- The body of an apple gripper: it carries four claws round a central actuator.
- Datum: the gripper's axis, on the flat end of the neck behind it, 38 mm across.
- Three screws of 2.9 mm on a 27 mm circle go through the actuator's ears and this piece into the neck. The ears sit 3 mm above the datum; the actuator is 20 mm across.
- Above it a 22 mm spool slides 6.5 mm.
- Claw pins: 3 mm × 30 mm, grooved at one end to hold in their holes, tangential, 25 mm from the axis and 27 mm up, at 90°. The claws' lugs are 12 mm wide and swing 22°. Each pin carries 90 N.
- A camera stands on four feet, on a 54 mm circle between the claws, 31 mm up. Its 2 mm lead must pass the actuator.
- Rain, fruit juice. Ten a year.

Slots, a side channel and crossing pin holes would need several set-ups to mill and a costly mould. At ten a year, PA12 printed from powder gives them in one piece.

It is a tulip-shaped cup, 31 mm high, widening from 40 to 78 mm so that it surrounds the pins. The floor is 3 mm, as the actuator's ears require. Inside, 34 mm of width gives the spool 6 mm all round.

Each claw has a 12.6 mm slot, which leaves 0.3 mm a side. The pin bears on about 8.7 mm beyond each side of the slot: 45 / (3 × 8.7) = 1.7 MPa, low for nylon. The pin holes run out through the flanks, so they are reamed from both ends and the pins pushed in from outside.

The 20.6 mm actuator bore has a 6 mm channel beside it for the camera's lead. Four pilot holes take the camera's feet, and three 3 mm holes just above the floor drain juice and rain.

The part in build123d (millimetres):

```python
"""Palm. A tulip with a slot for each claw.

The gripper's frame has its z on the gripper's axis, toward the claws' tips; the neck's flat end, the brief's datum, lies at z = 27.
"""

import math
from build123d import *

PALM_AT = 27
CLAWS = 4
GRIP_BORE = 20.6
CHANNEL_D, CHANNEL_R, CHANNEL_TURN = 6, 13, 45  # beside the actuator, for the camera's lead
FINGER_PIN = (25, 54)
PIN_HOLE = 3
FINGER_LUG = 12
EYE_SCREWS = 54
X = Vector(1, 0, 0)
Y = Vector(0, 1, 0)
HANGING = (Align.CENTER, Align.CENTER, Align.MAX)
CUT = Mode.SUBTRACT


def sin(degrees):
    return math.sin(math.radians(degrees))


def cos(degrees):
    return math.cos(math.radians(degrees))


def frame(origin, z, x=None):
    """The place at origin whose z points along z."""
    z = Vector(z).normalized()
    x = Vector(x) if x is not None else X if abs(z.X) < 0.9 else Y
    return Plane(Vector(origin), x - z * x.dot(z), z).location


def circle(d, count, start=0):
    """Points on a bolt circle."""
    return [(d / 2 * cos(start + 360 * k / count), d / 2 * sin(start + 360 * k / count)) for k in range(count)]


def outline(points, plane=Plane.XZ):
    """A closed sketch. A point's third number is its corner: a radius, or a chamfer if negative."""
    with BuildSketch(plane) as sketch:
        Polygon(*[p[:2] for p in points], align=None)
        for u, v, *corner in points:
            if corner and corner[0]:
                vertex = sketch.vertices().sort_by_distance((u, v, 0))[0]
                (fillet if corner[0] > 0 else chamfer)(vertex, abs(corner[0]))
    return sketch.sketch


def drill(places, d, depth=None):
    """Holes from each place down its -z; through everything if no depth is given."""
    with Locations(*places):
        if depth:
            Cylinder(d / 2, depth, align=HANGING, mode=CUT)
        else:
            Cylinder(d / 2, 4000, mode=CUT)


PALM_SCREWS = circle(27, 3, CHANNEL_TURN + 60)
EYE_FEET = circle(EYE_SCREWS, CLAWS, 180 / CLAWS)
CLAW_TURNS = [360 * k / CLAWS for k in range(CLAWS)]


def actuator_bore(plane):
    """The actuator's bore, with a channel in its side."""
    with BuildSketch(plane) as sketch:
        Circle(GRIP_BORE / 2)
        with Locations(Rot(0, 0, CHANNEL_TURN) * Pos(CHANNEL_R / 2, 0)):
            SlotCenterToCenter(CHANNEL_R, CHANNEL_D)
    return sketch.sketch


def finger_pin(length):
    """The place of a finger's pin, seen from the gripper's frame."""
    return frame((FINGER_PIN[0], -length / 2, FINGER_PIN[1]), Y)


r, high = FINGER_PIN
with BuildPart() as part:
    revolve(outline([(0, PALM_AT), (20, PALM_AT, 1), (33, 43, 30), (39, high + 4, 1.5), (17, high + 4), (17, PALM_AT + 3), (0, PALM_AT + 3)]), Axis.Z)
    extrude(actuator_bore(Plane.XY), high, mode=CUT)
    with BuildSketch(Plane.XY.offset(high - 11)):
        with PolarLocations(r + 2, CLAWS):
            Rectangle(30, FINGER_LUG + 0.6)
    extrude(amount=20, mode=CUT)
    drill([Rot(0, 0, turn) * finger_pin(0) * Pos(0, 0, 35) for turn in CLAW_TURNS], PIN_HOLE, 70)
    drill(PALM_SCREWS, 3.2)
    drill([(x, y, high + 4) for x, y in EYE_FEET], 2.3, 11)
    drill([frame((x, y, PALM_AT + 4.5), (x, y, 0)) for x, y in circle(64, 3, CHANNEL_TURN)], 3, 16)  # drains

result = part.part
```
